- Front of a drain grab's head: carries three swinging claws and covers the stem that works them.
- Datum: head axis; z = 0 is the cap's rear seat, forward positive.
- Seat: cylinder cover 55 mm across, with a 36.44 mm spigot standing up 1.5 mm.
- Fixing: three M3 x 16 button-head screws, 5.7 mm heads, on a 24 mm radius midway between claws, into a thread that starts at z = -2.
- Claws: 5 mm plate, 120 degrees apart, pivots at radius 22 mm and z = 8.5, swing 29 degrees. Each must come out sideways once its pivot is removed.
- Pivots: shoulder screws, 4.46 mm shank 10 mm long, M3 x 6 thread, 7 mm head.
- Stem head: 25 mm across, moves between z = 2.4 and 16.1.
- At most 310 N at each pivot at 8 bar, with the claws sharing evenly. Wet, gritty, pushed past pipe joints. Keep it light.
- Yearly need: 300.

Three pivots have to sit true to one axis, and the part must stay light, so it is turned from 6061-T6, indexed on the mill for the slots and pivots, tumbled and anodised.

It is 54 mm across and 20.5 mm high, with a 7 mm radius on the front edge to ride over joints. The cavity is 18 mm deep, which leaves the stem's head 1.9 mm and the roof 2.5 mm.

The slots are 5.4 mm wide, so their walls guide the plate with 0.4 mm of play. They are open to the front and side, and a claw slides straight out. Each pivot is reamed 9.9 mm deep for a 10 mm shank: the screw tightens on the ledge at the bottom and not on the claw. The shank bears on 2.3 mm of wall on one side of the slot and 2.2 mm on the other, so 310 N gives about 15 MPa. Open pockets bring the fixing screws' heads down to z = 7.5.

The model, in FreeCAD:

```python
"""Cap."""

import FreeCAD as App
import Part
from FreeCAD import Vector

CLAW_COUNT = 3
CLAW_ANGLES = [k * 360 / CLAW_COUNT for k in range(CLAW_COUNT)]
SCREW_ANGLES = [a + 180 / CLAW_COUNT for a in CLAW_ANGLES]
EDGE = 0.3  # broken edges
M3_D, M3_CORE, M3_CLEAR = 3, 2.5, 3.2
SCREW_CIRCLE_R = 24
CAP_D, CAP_H, CAP_ROUND = 54, 20.5, 7
CAVITY_D, CAVITY_H = 36.5, 18
SLOT_W, SLOT_FLOOR_R = 5.4, 18
POCKET_W, POCKET_FLOOR = 6.3, 7.5
PIVOT_R, PIVOT_Z = 22, 8.5
PIVOT_D = 4.5
PIVOT_BORE_D, PIVOT_SEAT = 7.4, 5  # counterbore, and its floor's distance from the middle of the slot
PIVOT_TRIM, PIVOT_TRIM_FLOOR = 0.8, 2  # takes the feather edge off the counterbore's mouth
PIVOT_REAM_DEPTH, PIVOT_TAP_DEPTH = 9.9, 18.5  # from that floor; the shoulder tightens on a ledge of 7 mm2, at 140 MPa
ORIGIN = Vector(0, 0, 0)
UP, DOWN = Vector(0, 0, 1), Vector(0, 0, -1)


def pivot_place(angle):
    """The floor of a pivot's counterbore; z points out of it."""
    turn = App.Placement(ORIGIN, App.Rotation(UP, angle))
    seat = App.Placement(Vector(PIVOT_R, -PIVOT_SEAT, PIVOT_Z), App.Rotation(Vector(1, 0, 0), 90))
    return turn * seat


cap = Part.makeCylinder(CAP_D / 2, CAP_H)
cap = cap.makeFillet(CAP_ROUND, [e for e in cap.Edges if abs(e.CenterOfMass.z - CAP_H) < 1e-3])
cap = cap.cut(Part.makeCylinder(CAVITY_D / 2, CAVITY_H))
cap = cap.makeChamfer(EDGE, [e for e in cap.Edges if abs(e.CenterOfMass.z) < 1e-3])

# claw slots
slot = Part.makeBox(CAP_D / 2, SLOT_W, CAP_H, Vector(SLOT_FLOOR_R, -SLOT_W / 2, 0))
for angle in CLAW_ANGLES:
    cap = cap.cut(slot.rotated(ORIGIN, UP, angle))

# open pockets for the screws, midway between the slots
p1 = Vector(SCREW_CIRCLE_R + POCKET_W, -POCKET_W / 2, POCKET_FLOOR)
p2 = Vector(SCREW_CIRCLE_R, -POCKET_W / 2, POCKET_FLOOR)
p3 = Vector(SCREW_CIRCLE_R - POCKET_W / 2, 0, POCKET_FLOOR)
p4 = Vector(SCREW_CIRCLE_R, POCKET_W / 2, POCKET_FLOOR)
p5 = Vector(SCREW_CIRCLE_R + POCKET_W, POCKET_W / 2, POCKET_FLOOR)
outline = Part.Wire([
    Part.LineSegment(p1, p2).toShape(),
    Part.Arc(p2, p3, p4).toShape(),
    Part.LineSegment(p4, p5).toShape(),
    Part.LineSegment(p5, p1).toShape(),
])
pocket = Part.Face(outline).extrude(Vector(0, 0, CAP_H))
hole = Part.makeCylinder(M3_CLEAR / 2, CAP_H + 2, Vector(SCREW_CIRCLE_R, 0, -1))
for angle in SCREW_ANGLES:
    cap = cap.cut(pocket.rotated(ORIGIN, UP, angle))
    cap = cap.cut(hole.rotated(ORIGIN, UP, angle))

# pivots: counterbored, reamed across the slot, tapped beyond it and drilled right through
pivot_tools = [
    Part.makeCylinder(PIVOT_BORE_D / 2, CAP_D / 2),
    Part.makeCylinder(PIVOT_BORE_D / 2, CAP_D / 2, Vector(PIVOT_TRIM, 0, PIVOT_TRIM_FLOOR)),
    Part.makeCylinder(PIVOT_D / 2, PIVOT_REAM_DEPTH, ORIGIN, DOWN),
    Part.makeCylinder(M3_D / 2, PIVOT_TAP_DEPTH, ORIGIN, DOWN),
    Part.makeCylinder(M3_CORE / 2, CAP_D / 2, ORIGIN, DOWN),
]
for angle in CLAW_ANGLES:
    for tool in pivot_tools:
        cap = cap.cut(tool.transformed(pivot_place(angle).toMatrix()))

result = cap.removeSplitter()
Part.show(result)
```
